The camera head of a small robot turns on a pan drive and tilts on a second servo. Design the housing between them. Rain and sun; 40 a year.

Datum: the deck, on the pan axis; x across, y aft, z up.
- Pan plate: 104 across, z 40 to 48, with four radial M3 threads at z 44, at 22.5° and every 90°. Below it a fixed post, 80 across, carries a rubber seal, z 31 to 40, that must be shielded from spray.
- Tilt servo: 52 across, 32 long, axis along x at y 75, z 132. Its mounting face lies at x −19, with M3 threads on a 44 circle at 45°; a 32 mm output turns through to x −25.
- A round cover, 64 across, closes the other end at x 23, with three 2.2 mm tapping screws at radius 29.2.
- Leads run inside from the pan axis to the servo. One leaves in front through an M8 gland with a 15 mm washer.

Peak torque of either servo: 4.5 N m.

A round skirt must flow into a barrel that lies crosswise, 75 mm behind it, with a cable way inside. That is hard to mill, and 40 a year will not pay for a mould. Powder-printed PA12 gives it in one piece and needs no supports; the skirt and barrel are open, so loose powder comes out. Bare PA12 grows brittle after long use in the sun, so the outside is primed and painted with a UV-resistant polyurethane. The bores and screw holes are masked, to keep their fit.

The skirt fits over the pan plate with 0.3 mm of room all round and reaches down to z 26, 5 mm below the seal, so spray cannot hit it directly. Four countersunk M3 screws go in from the side.

From there the neck sweeps back in ellipses. Its wall is 4 mm at the sides, measured level; square to the surface it thins to about 3 mm there and 2.5 mm in front. Its hollow opens into the barrel for the servo's lead.

The barrel is 64 mm across with 5.6 mm of wall, thick enough for the cover's screws. Its end wall is 4 mm, and the servo screws are countersunk there because the head turns close by. The gland has a boss, 3 mm thick where it clamps. The hollow alone would cut into it: the wall would thin to about 1.5 mm at the front, and about a third of the washer would have no seat. So a disc 20 mm across and 3 mm thick, its outer face level with the boss's, is added after the hollow is cut and before the gland's hole is drilled.

The part in CadQuery (millimetres):

```python
"""Turret shell. A round skirt that sweeps back into a neck and ends in the tilt servo's barrel. PA12, painted outside against the sun."""

import math
import cadquery as cq

SERVO_D = 52
SERVO_L = 32
SERVO_OUT = 6
SERVO_FLANGE = 32
SERVO_PCD = 44
PAN_SERVO_Z, TURRET_PLATE_D, TURRET_PLATE_T = 3, 104, 8
TURRET_PLATE_Z = PAN_SERVO_Z + SERVO_L + SERVO_OUT - 1
SKIRT_Z, SKIRT_D = 26, 111
SHELL_ROWS = ((50, 0, 55.5, 55.5), (60, 5, 50, 52), (71, 15, 41, 45), (83, 33, 30, 36), (97, 54, 22, 28), (116, 69, 20, 22))  # z, middle y, half width, half length
SHELL_WALL = 3
TILT_Y, TILT_Z, BARREL_R, BARREL_HALF, BARREL_WALL = 75, 132, 32, 23, 4
BARREL_SCREWS, BARREL_SCREW_R = (30, 150, 270), 29.2
GLAND_AT = (4, -21, 76)
GLAND_LEAN = 42
GLAND_HOLE = 8.4
GLAND_NUT_D = 15.6
METRIC = {3: (0.5, 3.4, 2.5, 5.5), 4: (0.7, 4.5, 3, 7), 5: (0.8, 5.5, 4, 8.5), 6: (1, 6.6, 5, 10), 8: (1.25, 9, 6, 13), 10: (1.5, 11, 8, 16), 12: (1.75, 13.5, 10, 18)}
X = cq.Vector(1, 0, 0)
Z = cq.Vector(0, 0, 1)


def cos(degrees):
    return math.cos(math.radians(degrees))


def sin(degrees):
    return math.sin(math.radians(degrees))


def circle_of(diameter, count, start=0):
    return [(diameter / 2 * cos(start + 360 * k / count), diameter / 2 * sin(start + 360 * k / count)) for k in range(count)]


def plug(point, out, diameter, depth):
    """A cylinder that ends at the point and reaches back against out."""
    return cq.Workplane(cq.Plane(origin=point, normal=out)).circle(diameter / 2).extrude(-depth)


def drill(body, points, out, diameter, depth):
    """Plain holes in a face that looks along out."""
    for p in points:
        body = body.cut(plug(p, out, diameter, depth))
    return body


def countersink(body, points, out, size, depth):
    """Clearance holes for ISO 10642 screws."""
    body = drill(body, points, out, METRIC[size][1], depth)
    for p in points:
        body = body.cut(cq.Workplane(obj=cq.Solid.makeCone(1.12 * size, size / 2, 0.62 * size, cq.Vector(p), -out)))
    return body


SKIRT_SCREW_Z = TURRET_PLATE_Z + TURRET_PLATE_T / 2


def shell_loft(wall):
    sections = [
        cq.Wire.makeEllipse(half_x - wall, half_y - wall * 1.6 + 0.01, cq.Vector(0, y, z), Z, X)
        for z, y, half_x, half_y in SHELL_ROWS
    ]
    return cq.Workplane(obj=cq.Solid.makeLoft(sections))


GLAND_OUT = cq.Vector(0, -sin(GLAND_LEAN), cos(GLAND_LEAN))
BARREL_HOLES = [(BARREL_SCREW_R * cos(a), BARREL_SCREW_R * sin(a)) for a in BARREL_SCREWS]

tilt_axis, shoulder = (-BARREL_HALF, TILT_Y, TILT_Z), SHELL_ROWS[0][0]
skirt = (
    cq.Workplane("XZ")
    .moveTo(0, SKIRT_Z)
    .lineTo(SKIRT_D / 2 + 1 - 1.5, SKIRT_Z)
    .lineTo(SKIRT_D / 2 + 1, SKIRT_Z + 1.5)
    .lineTo(SKIRT_D / 2 + 1, shoulder - 4)
    .lineTo(SKIRT_D / 2 + 0.2, shoulder + 0.3)
    .lineTo(0, shoulder + 0.3)
    .close()
    .revolve(360, (0, 0), (0, 1))
)
barrel = cq.Workplane("YZ", origin=tilt_axis).circle(BARREL_R).extrude(2 * BARREL_HALF)

shell = (
    shell_loft(0)
    .union(skirt)
    .union(barrel)
    .union(plug(GLAND_AT, GLAND_OUT, 20, 14))
    .cut(shell_loft(SHELL_WALL + 1))
    # the hollow cuts into the gland's boss; this disc makes the clamped wall whole again
    .union(plug(GLAND_AT, GLAND_OUT, 20, SHELL_WALL))
)
shell = drill(shell, [(0, 0, SKIRT_Z)], -Z, TURRET_PLATE_D + 0.6, TURRET_PLATE_Z + TURRET_PLATE_T - SKIRT_Z)
shell = drill(shell, [(0, 0, SKIRT_Z)], -Z, TURRET_PLATE_D - 8, shoulder + 0.6 - SKIRT_Z)
shell = drill(shell, [(BARREL_HALF, TILT_Y, TILT_Z)], X, SERVO_D + 0.8, 2 * BARREL_HALF - BARREL_WALL)
shell = drill(shell, [tilt_axis], -X, SERVO_FLANGE + 2, BARREL_WALL)
shell = countersink(shell, [(-BARREL_HALF, TILT_Y + y, TILT_Z + z) for y, z in circle_of(SERVO_PCD, 4, 45)], -X, 3, BARREL_WALL)
shell = drill(shell, [(BARREL_HALF, TILT_Y + y, TILT_Z + z) for y, z in BARREL_HOLES], X, 1.7, 8)
for x, y in circle_of(SKIRT_D + 2, 4, 22.5):
    shell = countersink(shell, [(x, y, SKIRT_SCREW_Z)], cq.Vector(x, y, 0), 3, 6)
for start in (10, -SHELL_WALL):
    shell = drill(shell, [cq.Vector(GLAND_AT) + GLAND_OUT * start], GLAND_OUT, GLAND_NUT_D, 10 if start > 0 else 14)
shell = drill(shell, [GLAND_AT], GLAND_OUT, GLAND_HOLE, SHELL_WALL)

result = shell
```
